- Main span of a robot's upper arm, between the end fittings of shoulder and elbow.
- The fittings' shoulders are 549 mm apart. From each, a pilot 80 mm long enters the part; its diameter will be turned to suit.
- The shoulder and elbow axes are parallel and square to the span, and must stay so.
- Stiffness: 20 kg hangs 1,066 mm beyond the far end with the arm level. Bending of this part alone may lower it by 1 mm at most.
- Strength: 1,600 N m of bending about the shoulder axis when a brake slips, with some 50 N m of twist.
- A 7 mm cable and an air line with an 11 mm union pass through.
- The outside must stay under 150 mm.
- It is moved all day, so every kilogram costs motor torque. 200 needed a year.

Stiffness decides this part. A drawn 6061-T6 tube of 130 x 8 mm has a second moment of 5.73 million mm⁴. With 196 N at a mean lever of 1,340 mm over 549 mm, it bends 0.00036 rad, which lowers the load by 0.5 mm. The tube weighs 4.5 kg.

Strength follows easily: 1,600 N m over a section modulus of 88,000 mm³ is 18 MPa.

It is sawn to 549 mm and drilled in a jig. Welding the fittings on would soften the tube, so they are bonded into its 114 mm bore.

Four 6 mm holes take pins that set the angle between the ends and back up the bond. They lie 20 and 60 mm from each end, through one wall only. All are in line with the joint axes, where the main bending stress is zero.

The part in build123d (millimetres):

```python
"""Upper arm tube."""

from dataclasses import dataclass
from math import hypot, radians, tan
from typing import NamedTuple
from build123d import *

UPPER_ARM = 870
BAND = 2.5
RUNNING_GAP = 1  # between a retainer and the next link
HUB_SETBACK = 2.2
GEAR_PILOT = 2.5  # so deep the hub centres the flexspline, and the rotor shaft the wave generator
INNER_SEAL, SEAL_LAND = (2, 3), 0.1  # the lip seal in the rotor shaft: section, width; the cable tube is ground so much under its size
TUBE_STUB = 3
CARRIER_PILOT, ROTOR_BEARING_WIDTH = 2, 7
ENCODER_RING = 4.5
ENCODER_GAP = 0.5
ENCODER_BEARING = (14, 4)
ENCODER_HEAD = ENCODER_RING + ENCODER_GAP + ENCODER_BEARING[1]
PRESS = 0.02  # interference of a fixed ball bearing in its seat, and play of a floating one; a journal has half of that
BOARD = 1.6


class Bolting(NamedTuple):
    count: int
    circle: float
    m: float
    length: float


@dataclass(frozen=True)
class JointSize:
    """A joint module about its own z axis: output toward -z, cap toward +z, branch along +x."""

    name: str
    radius: float
    wall: float
    front: float  # from the branch's axis to the output end
    top: float  # ... to the cap's top
    seam: float  # ... to the cap's seam, on the joint's axis
    neck: float  # from the joint's axis to the rim of the branch
    rim: float
    socket: float
    stretch: float  # by which a band is smaller than its rim
    cap_round: float
    retainer: float
    # All that follows is inside
    roller: tuple  # crossed roller bearing: bore, outside, width
    land: float  # of the shoulders that clamp it
    hub_shoulder: float
    dish: float
    flange_bore: float
    reducer: int  # catalogue size
    ratio: int
    spline: tuple  # circular spline: outside, width
    cup: tuple  # flexspline: outside, length up to the circular spline, boss, boss thickness
    cup_bore: float
    clamp_ring: float  # its thickness
    web: float
    stator: tuple  # outside, bore, stack, end winding
    motor_barrel: float
    carrier: float
    shaft: tuple  # front journal, rotor seat, rear journal, tail, across the flats, bore
    rotor_bearings: tuple  # catalogue number and outside, front and rear
    tube: tuple  # outside, wall
    tube_seat: float  # its turned ends
    dowel: int  # two carry the torque from hub to flange
    brake: tuple  # outside, height, disc
    posts: tuple  # under the logic board, between the boards, under the cap
    boards: str
    lead: float  # diameter of a phase lead
    harness: float  # ... of the cable with 48 V and the bus
    rim_screws: Bolting
    retainer_screws: Bolting
    flange_screws: Bolting
    cup_screws: Bolting
    spline_screws: Bolting
    wave_screws: Bolting
    carrier_screws: Bolting
    brake_screws: Bolting

    face = property(lambda j: j.neck + j.rim)
    nose = property(lambda j: j.front + j.retainer + RUNNING_GAP)
    rim_d = property(lambda j: 2 * (j.radius - BAND))
    band_bore = property(lambda j: j.rim_d - j.stretch)
    journals = property(lambda j: (j.shaft[0] + PRESS / 2, j.shaft[2] + PRESS / 2))
    hub_front = property(lambda j: -j.front + HUB_SETBACK)
    hub_back = property(lambda j: -j.front + j.roller[2] + j.hub_shoulder)
    cup_floor = property(lambda j: j.hub_back + j.cup[3])
    spline_front = property(lambda j: j.hub_back + j.cup[1])
    web_front = property(lambda j: j.spline_front + j.spline[1])
    web_back = property(lambda j: j.web_front + j.web)
    stack_front = property(lambda j: j.web_back + 1 + j.stator[3])
    stack_back = property(lambda j: j.stack_front + j.stator[2])
    barrel_top = property(lambda j: j.stack_back + j.stator[3] + 3)
    carrier_front = property(lambda j: j.barrel_top - CARRIER_PILOT)
    carrier_top = property(lambda j: j.barrel_top + j.carrier)
    tail_start = property(lambda j: j.carrier_front + ROTOR_BEARING_WIDTH)
    brake_top = property(lambda j: j.carrier_top + j.brake[1])
    wave_back = property(lambda j: j.web_front - 1)
    shaft_front = property(lambda j: j.wave_back - GEAR_PILOT)
    shaft_end = property(lambda j: j.brake_top + ENCODER_RING)
    encoder_web = property(lambda j: j.shaft_end + ENCODER_GAP)
    tube_land = property(lambda j: j.tube[0] - SEAL_LAND)
    seal_seat = property(lambda j: j.tube[0] + 2 * INNER_SEAL[0])
    tube_front = property(lambda j: j.hub_front - TUBE_STUB)
    tube_end = property(lambda j: j.brake_top + ENCODER_HEAD + ENCODER_GAP + ENCODER_RING)
    logic_z = property(lambda j: j.carrier_top + j.posts[0])
    power_z = property(lambda j: j.logic_z + BOARD + j.posts[1])
    boss_z = property(lambda j: j.power_z + BOARD + j.posts[2])


LARGE = JointSize(
    "L", radius=92, wall=6, front=135, top=120, seam=59, neck=94, rim=16, socket=166, stretch=3, cap_round=7, retainer=8,
    roller=(130, 160, 15), land=4, hub_shoulder=5, dish=128, flange_bore=80, reducer=45, ratio=160, spline=(155, 19), cup=(112, 38, 72, 6), cup_bore=36, clamp_ring=5, web=25,
    stator=(130, 78, 38, 9), motor_barrel=150, carrier=10, shaft=(50, 48, 45, 43, 40, 31), rotor_bearings=((6810, 65), (6809, 58)), tube=(30, 2), tube_seat=29, dowel=12,
    brake=(90, 25, 72), posts=(45, 12, 12), boards="large", lead=2.8, harness=8,
    rim_screws=Bolting(12, 0, 6, 16), retainer_screws=Bolting(12, 170, 5, 20), flange_screws=Bolting(8, 112, 8, 35), cup_screws=Bolting(8, 54, 12, 25),
    spline_screws=Bolting(16, 140, 8, 35), wave_screws=Bolting(4, 42, 4, 25), carrier_screws=Bolting(4, 140, 5, 20), brake_screws=Bolting(3, 80, 4, 40))
MEDIUM = JointSize(
    "M", radius=75, wall=5, front=105, top=105, seam=49, neck=79, rim=16, socket=134, stretch=3, cap_round=6, retainer=6,
    roller=(110, 135, 12), land=4, hub_shoulder=4, dish=102, flange_bore=70, reducer=40, ratio=160, spline=(135, 17), cup=(100, 34, 64, 5.6), cup_bore=32, clamp_ring=4, web=18,
    stator=(96, 58, 26, 7), motor_barrel=114, carrier=8, shaft=(40, 38, 35, 33, 30, 23), rotor_bearings=((6808, 52), (6807, 47)), tube=(22, 1.5), tube_seat=21, dowel=10,
    brake=(80, 20, 62), posts=(35, 12, 12), boards="large", lead=2.2, harness=7,
    rim_screws=Bolting(8, 0, 5, 16), retainer_screws=Bolting(12, 141.5, 3, 12), flange_screws=Bolting(12, 88, 6, 30), cup_screws=Bolting(8, 50, 10, 20),
    spline_screws=Bolting(16, 120, 6, 30), wave_screws=Bolting(4, 33, 4, 25), carrier_screws=Bolting(4, 105, 4, 16), brake_screws=Bolting(3, 70, 4, 35))
UPPER_TUBE, FORE_TUBE = (130, 8), (75, 4)
FLARES = {"L": (18, 60, 140), "M": (5, 56, 108), "S": (2, 46, 64), "E": (2, 42, 60)}
LAPS = {UPPER_TUBE: (80, 5), FORE_TUBE: (60, 6)}  # a flare's pilot, which is bonded into the tube: length, wall
LINK_PIN = (6, 12)


class Drilling(NamedTuple):
    """A hole from the point at, into the metal."""

    at: tuple
    along: tuple
    d: float
    depth: float
    through: bool = True
    tap: float = 0
    thread: float = 0
    sink: float = 0
    seat: tuple = ()
    reamed: bool = False


def drill(holes):
    tools = []
    for h in holes:
        r, mouth, end = h.d / 2, (h.tap or h.d) / 2, h.depth + 0.6 * h.through
        if h.sink:
            side = [(h.sink / 2 + 1, -1), (mouth, h.sink / 2 - mouth)]
        elif h.seat:
            side = [(h.seat[0] / 2, -0.5), (h.seat[0] / 2, h.seat[1]), (mouth, h.seat[1])]
        else:
            side = [(mouth, -0.5)]
        if h.through:
            side += [(mouth, end), (0, end)]
        else:
            side += [(mouth, h.thread), (r, h.thread)] * bool(h.tap) + [(r, end), (0, end + r / tan(radians(70)))]
        half = Face(Wire.make_polygon([(x, 0, z) for x, z in [(0, side[0][1]), *side]]))
        tools.append(Solid.revolve(half, 360, Axis.Z).moved(Plane(h.at, z_dir=h.along).location))
    add(tools, mode=Mode.SUBTRACT)


def contour(*points):
    """The half section of a turned piece, as (diameter, z); a third number chamfers that corner."""
    out = []
    for before, (d, z, *chamfer_size), after in zip(points[-1:] + points[:-1], points, points[1:] + points[:1]):
        if not chamfer_size:
            out.append((d / 2, z))
        for d1, z1, *_ in (before, after) if chamfer_size else ():
            share = chamfer_size[0] / hypot((d1 - d) / 2, z1 - z)
            out.append((d / 2 + share * (d1 - d) / 2, z + share * (z1 - z)))
    return out


def turned(section, mode=Mode.ADD, at=Plane.XY):
    with BuildSketch(Plane(at.origin, x_dir=at.x_dir, z_dir=-at.y_dir)) as half:
        Polygon(*section, align=None)
    revolve(half.sketch, Axis(at.origin, at.z_dir), mode=mode)


def barrel(d, z0, z1, bore=0, mode=Mode.ADD, at=Plane.XY):
    turned(contour((bore, z0), (d, z0), (d, z1), (bore, z1)), mode, at)


def pin_holes(d, wall, lap, *starts, side=1):
    return [Drilling((side * d / 2, 0, z + k * lap / 4), (-side, 0, 0), LINK_PIN[0], wall) for z in starts for k in (1, 3)]


UPPER_SPAN = UPPER_ARM - LARGE.face - MEDIUM.face
UPPER_TUBE_LENGTH = UPPER_SPAN - FLARES["L"][1] - FLARES["M"][1]


def link_tube_holes(size, length):
    return pin_holes(*size, LAPS[size][0], 0, length - LAPS[size][0])


size = UPPER_TUBE
length = UPPER_TUBE_LENGTH

with BuildPart() as tube:
    barrel(size[0], 0, length, size[0] - 2 * size[1])
    drill(link_tube_holes(size, length))

result = tube.part
```
